Inside the lid's grip of a pressure cooker, this piece locks the lid and is released by a thumb. Heights from the lid's top, x from its centre along the grip.
- It slides 6 mm inward between rails at y = ±9.2, on a floor at -16.5 in the grip and 11.5 near the centre.
- It must engage a notch in the pot's handle: 5.2 wide, from x = 155.5 outward, through a floor slot 4.8 wide from x = 143.9 to 160.1. Reach down to -25.
- A float at x = 57, y = 15 has a 6 mm pin that ends at 10.5, or 14.5 under pressure, and a 3.5 mm stem above it. Pin up: no release, even at 60 N. Released: the pin must not rise.
- A return spring, 5 mm across, bears on a post at x = 229.
- A catch at x = 187, 10 mm wide, must hold it 3 mm in, with 2 mm of bite at the edge on the float's side. At the other edge its nose and the two fixed cheeks that guide it reach in to y = -3.4, from x = 179.8 to 194.2.
- A 9.6 mm screw boss stands at x = 208.
- The grip ends at x = 266.

Button, bolt and float gate have to move as one, so they are one moulding in PA6-GF30: a strip 18 mm wide and 3 mm thick that slopes from the lid's centre down into the grip.

The bolt is 10 x 4.4 mm and its outer end rests at x = 160, 4.5 mm into the notch. Pushed 6 mm, it is 1.5 mm clear. The ends of the floor slot stop it both ways.

A wing reaches over the float with a keyhole. At rest its 7.2 mm round end lies over the pin. If the pin is up, the slider moves only 0.8 mm and the bolt stays in. Pushed in, the 4.3 mm slot lies there, and only the stem fits.

The button stands 6 mm out of the grip, is 16 mm wide and hollow from below. A peg holds the spring for assembly. Cut-outs clear the catch and the boss over the whole stroke. Beside the boss 7.6 mm of width is left, which bears 60 N at under 3 MPa of plain compression.

The part in CadQuery (millimetres):

```python
"""Lock slider."""

import cadquery as cq

STOP_X = 187
WALL = 2.5
PLAY = 0.2
SEAM_Z = -19
DECK_Z = 11.5
GRIP_END = 266
GRIP_SCREW_X = 208
FLOAT_X = 57
FLOAT_Y = 15
FLOAT_STEM = 3.5
FLOAT_PIN = 6
SLIDER_W, SLIDER_T, STROKE = 18, 3, 6
BOLT_X = 160
BOLT_L = 10
BOLT_W = 4.4
BOLT_Z = -25
BUTTON_X, BUTTON_W, BUTTON_H, POST_X = 250, 16, 8.5, 229
CATCH_W = 10
CATCH_BITE = 2
CATCH_HOLDS = 3
NOSE_Y = -6
CHEEK_T = 2
WING = 6
SPIGOT_L = 3
TONGUE_Z = SEAM_Z + WALL
CATCH_SEAT_Y = NOSE_Y + WALL + 0.1
LOCK_SPRING = dict(wire=0.5, outer=5, active_coils=9, free_length=25.5, fitted_length=BUTTON_X - POST_X)
LOCK_SPRING_Z = TONGUE_Z + PLAY + LOCK_SPRING["outer"] / 2


def rounded(length, width, radius):
    """A centred rectangle with rounded corners."""
    return cq.Sketch().rect(length, width).vertices().fillet(radius)


def spigot(spring, at):
    """The peg that a spring is pushed onto before it is laid in; it points along -x."""
    r = spring["outer"] / 2 - spring["wire"]
    return (
        cq.Workplane("XZ", origin=at)
        .polyline([(0.5, 0), (0.5, r), (1 - SPIGOT_L, r), (-SPIGOT_L, r - 0.4), (-SPIGOT_L, 0)])
        .close()
        .revolve(360, (0, 0, 0), (1, 0, 0))
    )


SLIDER_LINE = [(FLOAT_X - WING, DECK_Z + PLAY), (FLOAT_X + 20, DECK_Z + PLAY), (BOLT_X - BOLT_L - 1, TONGUE_Z + PLAY), (BUTTON_X + 1, TONGUE_Z + PLAY)]

low = TONGUE_Z + PLAY
slider = (
    cq.Workplane("XZ")
    .polyline(SLIDER_LINE + [(x, z + SLIDER_T) for x, z in SLIDER_LINE[::-1]])
    .close()
    .extrude(SLIDER_W / 2, both=True)
)

# a wing over the float
wing_l, wing_w = 2 * WING + STROKE - 1, FLOAT_Y + WING
wing = (
    cq.Workplane("XY", origin=(FLOAT_X - WING + wing_l / 2, wing_w / 2, DECK_Z + PLAY))
    .placeSketch(rounded(wing_l, wing_w, 2))
    .extrude(SLIDER_T)
)
slider = slider.union(wing)

# a keyhole: the float's pin rises only into its round end
keyhole = (
    cq.Workplane("XY")
    .moveTo(FLOAT_X, FLOAT_Y)
    .circle(FLOAT_PIN / 2 + 3 * PLAY)
    .extrude(30, both=True)
    .moveTo(FLOAT_X + STROKE / 2, FLOAT_Y)
    .slot2D(STROKE + FLOAT_STEM + 4 * PLAY, FLOAT_STEM + 4 * PLAY)
    .extrude(30, both=True)
)

# room for the catch's nose and cheeks
catch_room = (
    cq.Workplane("XY", origin=(STOP_X + STROKE / 2, CATCH_SEAT_Y + 2 * PLAY - SLIDER_W / 2, 0))
    .placeSketch(rounded(CATCH_W + 2 * CHEEK_T + STROKE + 6 * PLAY, SLIDER_W, 0.8))
    .extrude(30, both=True)
)

# the catch's notch
notch_l = CATCH_W + STROKE - CATCH_HOLDS + 2 * PLAY
notch = (
    cq.Workplane("XY")
    .moveTo(STOP_X - CATCH_W / 2 + CATCH_HOLDS + notch_l / 2, SLIDER_W / 2)
    .rect(notch_l, 2 * CATCH_BITE)
    .extrude(30, both=True)
)

screw_slot = (
    cq.Workplane("XY")
    .moveTo(GRIP_SCREW_X + STROKE / 2, 0)
    .slot2D(STROKE + 10.4, 10.4)
    .extrude(30, both=True)
)

# the post enters behind the free spring
spring_l = LOCK_SPRING["free_length"] + 3.4
spring_room = (
    cq.Workplane("XY")
    .moveTo(BUTTON_X - spring_l / 2, 0)
    .rect(spring_l, LOCK_SPRING["outer"] + 3 * PLAY)
    .extrude(30, both=True)
)
slider = slider.cut(keyhole).cut(catch_room).cut(notch).cut(screw_slot).cut(spring_room)

bolt = (
    cq.Workplane("XY", origin=(BOLT_X - BOLT_L / 2, 0, low + SLIDER_T))
    .placeSketch(rounded(BOLT_L + 0.1, BOLT_W + 0.05, 1.2))
    .extrude(BOLT_Z - low - SLIDER_T, taper=0.5)
)

button_l = GRIP_END + STROKE - BUTTON_X
button_at = (BUTTON_X + button_l / 2, 0, low)
button = (
    cq.Workplane("XY", origin=button_at)
    .placeSketch(rounded(button_l, BUTTON_W, 3))
    .extrude(BUTTON_H, taper=2.5)
    .faces(">Z")
    .edges()
    .fillet(2)
)
hollow = (
    cq.Workplane("XY", origin=button_at)
    .placeSketch(rounded(button_l - 4, BUTTON_W - 4, 1))
    .extrude(BUTTON_H - 2, taper=3)
)

result = (
    slider.union(bolt)
    .union(button.cut(hollow))
    .union(spigot(LOCK_SPRING, (BUTTON_X, 0, LOCK_SPRING_Z)))
)
```
